The plastic nose of a spraying drone has an opening in front of its obstacle radar. Close it with a window that the radar can see through.

The opening is 88 mm wide and 74.4 mm high, measured along the sloping face, with 6 mm corners. It is cut level through the sloping wall, so its clear height, seen square to the face, is 73.5 mm. The nose's wall is 2.5 mm thick and flat round the opening on the inside. The window is fitted from behind and has about 10 mm of free depth before the radar's top edge. A soft rubber frame will be bonded to its front, inside the opening.

The radar works at 77 GHz, so no metal or carbon may lie in its view. The window takes rain, spray, small stones and a daily wipe. It need not be clear, and should match the grey nose. We build 1500 a year.

Radar rules out metal and carbon, and stones rule out brittle plastics. Polycarbonate sheet is tough and passes the beam. A flat piece is enough, since the nose is flat there, and at 1500 a year routing it from sheet needs no tool of its own. A laser would scorch polycarbonate's edge and leave soot where the bond goes.

The pane is 5 mm larger than the clear opening all round: 98 x 83.5 mm, with 11 mm corners. That lip is bonded to the inside of the wall. It overlaps the wall by 5 mm at the sides and bottom, but by 4.1 mm at the top, where the level cut comes out 0.9 mm higher on the inside. Wind and water push the pane inward, off the wall, so the bond has to hold it. It has no holes, which leaves the glue line as the only joint to seal.

It is 1.5 mm thick, well within the free depth. That isn't matched to the radar's wavelength: half a wave in polycarbonate is about 1.2 mm, so some of the signal will be reflected. The range through the pane has to be tested.

CAD program (CadQuery, mm):

```python
"""Radar pane."""

import math
import cadquery as cq

NOSE_R = 6
NOSE_WALL = 2.5
SEAM_Z = 698
NOSE_TOP = 832
SPINE = [(60, -374, SEAM_Z), (80, -320, SEAM_Z), (80, -150, SEAM_Z), (54, -341, 790), (48, -258, NOSE_TOP - NOSE_R), (56, -155, NOSE_TOP - NOSE_R),
         (62, -330, 651), (70, -230, 651), (70, -165, 651)]
WINDOW_W, WINDOW_Z = 88, (707, 777)


def sin(angle):
    return math.sin(math.radians(angle))


def cos(angle):
    return math.cos(math.radians(angle))


def tan(angle):
    return math.tan(math.radians(angle))


FACE_LEAN = math.degrees(math.atan2(SPINE[3][1] - SPINE[0][1], SPINE[3][2] - SPINE[0][2]))
FACE_Z = SEAM_Z + NOSE_R * sin(FACE_LEAN)


def radar_pane(grow, t):
    low, high = ((z - FACE_Z) / cos(FACE_LEAN) + lift for z, lift in zip(WINDOW_Z, (NOSE_WALL * tan(FACE_LEAN), 0)))
    return (
        cq.Workplane("XY")
        .center(0, (low + high) / 2)
        .rect(WINDOW_W + 2 * grow, high - low + 2 * grow)
        .extrude(t)
        .edges("|Z")
        .fillet(max(6 + grow, 2))
    )


result = radar_pane(5, 1.5)
```
